This part joins the pedestal of a palletizing robot to its base and carries up to 5 kN m of overturning moment. All positions are from the column's vertical axis. Below is a flat deck with eight M16 studs at (±348, ±240) and (±240, ±348) mm, and with 18 mm holes at (±405, 0), (0, ±405), (±400, ±320) and (±320, ±400) mm, which must stay clear; above, an octagon of upright walls, 490 mm across with its corners cut by 95 mm, 10 mm thick and 80 mm high, is welded on. A cable clamp, 86 mm long in y and 30 mm wide, must also stand at (40, 0) on the same level as the walls, held by two M6 screws 66 mm apart in y and driven from above. The outline may fill 800 mm square. 150 are needed a year, for indoor use.

The part spreads the walls' load to studs that stand up to 137 mm outside them. At 5 kN m, tilting away from a stud 423 mm from the axis, that stud pulls 5e6 × 423 / 714,800 = 3.0 kN. Over a strip 140 mm wide, 12 mm plate then bends at about 120 MPa, which S235 carries.

It is laser-cut in one piece, 770 mm across, with the corners cut off outside the studs. The middle of each side is set back 17 mm, which leaves 28 mm to the edge of the deck's hole there. The stud holes are 18 mm.

The centre is open to 400 mm, which leaves 35 mm or more of plate inside the walls and saves about 11 kg. A tongue 44 mm wide reaches from the edge of this opening past the middle and carries the clamp, so no separate bracket is needed. Its two holes are tapped M6, because a nut underneath could not be reached once the plate lies on the deck.

The model, in CadQuery:

```python
"""Pedestal flange."""

import math
import cadquery as cq

CLEAR = {3: 3.4, 4: 4.5, 5: 5.5, 6: 6.6, 8: 9, 10: 11, 12: 13.5, 16: 18}  # clearance holes: ISO 273 medium, but 0.5 mm over it for M16
STUDS = [(s * a, t * b) for a, b in ((348, 240), (240, 348)) for s in (-1, 1) for t in (-1, 1)]
FLANGE_T, FLANGE_EDGE, FLANGE_HOLE = 12, [(368, 128), (385, 150), (385, 265)], 400
PEDESTAL_CLAMP = {"length": 86, "height": 66, "bore": 48, "screws": 66, "insert": 33}
CLAMP_X = 40
CLAMP_TONGUE = (44, 48)


def turned_by(spots, angle):
    c, s = math.cos(math.radians(angle)), math.sin(math.radians(angle))
    return [(a * c - b * s, a * s + b * c) for a, b in spots]


quarter = [*FLANGE_EDGE, *[(y, x) for x, y in FLANGE_EDGE[::-1]]]
flange = (
    cq.Workplane("XY")
    .polyline([p for angle in range(0, 360, 90) for p in turned_by(quarter, angle)])
    .close()
    .pushPoints(STUDS)
    .circle(CLEAR[16] / 2)
    .pushPoints([(0, 0)])
    .circle(FLANGE_HOLE / 2)
    .extrude(FLANGE_T)
)

tongue_length = FLANGE_HOLE / 2 + 2 * CLAMP_TONGUE[1]
tongue = (
    cq.Workplane("XY")
    .center(CLAMP_X, CLAMP_TONGUE[1] - tongue_length / 2)
    .rect(CLAMP_TONGUE[0], tongue_length)
    .extrude(FLANGE_T)
    .edges("|Z")
    .fillet(4)
    .faces(">Z")
    .workplane(origin=(CLAMP_X, 0, FLANGE_T))
    .pushPoints([(0, s * PEDESTAL_CLAMP["screws"] / 2) for s in (-1, 1)])
    .hole(6)
)

result = flange.union(tongue)
```
